Two upright plates form the torso of a walking robot. Near each shoulder they need a distance piece, which also serves as a rail for the cables coming up from the leg.

- Plates' inner faces 194 mm apart, parallel.
- Each plate is 5 thick and is held by one countersunk M5 x 16 screw on the piece's axis.
- Eleven leads of up to 6 mm hang under it in two nylon cable ties, 4.8 wide. Nothing may chafe them.
- The load is small: the leads' weight, and the plates' tendency to flex towards each other.
- Dry indoor use.
- 10 a year.

A round bar does both jobs: it keeps the plates apart and gives the ties a smooth seat. Drawn 6061-T6 bar of 12 mm needs no turning on its outside. It is faced to 194, chamfered 0.5 and tapped at both ends, then anodised.

A 16 mm screw reaches 11 past the 5 mm plate, so the M5 thread is 12.5 deep. The 12 mm diameter leaves 3.5 of wall round it and a flat shoulder against each plate. It weighs about 60 g.

The model, in FreeCAD:

```python
"""Shoulder spacer."""

import FreeCAD as App
import Part
from FreeCAD import Vector

PITCH = {3: 0.5, 4: 0.7, 5: 0.8, 6: 1, 8: 1.25, 10: 1.5}
THREAD_L = 12.5
BLOCK_BACK = 40
ABDUCTOR_Y = 72
FRAME_FRONT, FRAME_REAR = -82, ABDUCTOR_Y + BLOCK_BACK  # inner faces
DEPTH = FRAME_REAR - FRAME_FRONT
SPACER_D = 12
Z = Vector(0, 0, 1)


def bore(shape, origin, z, d, depth):
    return shape.cut(Part.makeCylinder(d / 2, depth, origin, -z))


def tapped(shape, origin, z, d, depth):
    """A blind thread, and the tap drill's hole under it."""
    shape = bore(shape, origin, z, d, depth)
    return bore(shape, origin, z, d - PITCH[d], depth + 3 * PITCH[d])


d = SPACER_D
length = DEPTH
thread = 5
depth = THREAD_L
edge = 0.5

part = Part.makeCylinder(d / 2, length)
part = part.makeChamfer(edge, [e for e in part.Edges if isinstance(e.Curve, Part.Circle)])
part = tapped(part, Vector(0, 0, length), Z, thread, depth)
part = tapped(part, Vector(0, 0, 0), -Z, thread, depth)

result = part
Part.show(result)
```
